Both ends of a roller deck's side channels are open, and this piece shuts them; at the far end of the deck it also carries the pallet stop. The channel is 130 high with 40 mm flanges, and has two M8 threads in its web, 14 mm from the end and 40 mm above and below mid-height; the stop is fixed by two M8 bolts at the same heights, 25 mm inward from the web's outer face. Nothing may reach more than 47 mm inward from that face, an overrunning pallet pulls the stop away from the channel with about 4 kN a side, acting near the channel's top, and 480 are needed a year, for left and right ends alike.

One leg lies on the web, and the other closes the end and takes the stop. That is a folded angle, laser-cut from 6 mm sheet and powder coated.

The end leg reaches 45 mm inward, which covers the 40 mm flanges and stays inside the limit. It stands 10 mm off the channel's end, as much as the inside radius, so the bend doesn't foul the web. The other leg is 42 long, with two 9 mm holes. The stop's M8 threads are cut in the end leg itself, so no loose nuts sit inside a closed channel.

The overrun sets the steel: 4 kN x 28 mm = 112 N m on 130 x 6² / 6 = 780 mm³ is 144 MPa, if the whole height shares it. The pull comes in near the top, so the upper half sees clearly more. I take S355 and would check it in an overrun test.

All holes are symmetrical about mid-height, so turning the piece over makes the other hand.

The model, in CadQuery:

```python
"""Corner angle. One leg lies on the channel's web, the other shuts its end; the origin is at the outer corner."""

import cadquery as cq

CHANNEL_H = 130
ANGLE_T, ANGLE_R, ANGLE_X, ANGLE_SIDE, ANGLE_END, ANGLE_SCREW_X, ANGLE_BOLT_Y, ANGLE_PITCH = 6, 10, 745, 42, 51, 715, 25, 80
CLEAR = {3: 3.4, 4: 4.5, 5: 5.5, 6: 6.6, 8: 9, 10: 11, 12: 13.5, 16: 17.5}
BOTH = (-1, 1)

bend = ANGLE_T + ANGLE_R

angle = (
    cq.Workplane("XY")
    .moveTo(-ANGLE_SIDE, 0)
    .lineTo(-bend, 0)
    .tangentArcPoint((0, bend), relative=False)
    .lineTo(0, ANGLE_END)
    .lineTo(-ANGLE_T, ANGLE_END)
    .lineTo(-ANGLE_T, bend)
    .tangentArcPoint((-bend, ANGLE_T), relative=False)
    .lineTo(-ANGLE_SIDE, ANGLE_T)
    .close()
    .extrude(CHANNEL_H / 2, both=True)
    .copyWorkplane(cq.Workplane("XZ"))
    .pushPoints([(ANGLE_SCREW_X - ANGLE_X, k * ANGLE_PITCH / 2) for k in BOTH])
    .circle(CLEAR[8] / 2)
    .cutBlind(-ANGLE_T)
    .copyWorkplane(cq.Workplane("YZ"))
    .pushPoints([(ANGLE_T + ANGLE_BOLT_Y, k * ANGLE_PITCH / 2) for k in BOTH])
    .circle(8 / 2)
    .cutBlind(-ANGLE_T)
)

result = angle
```
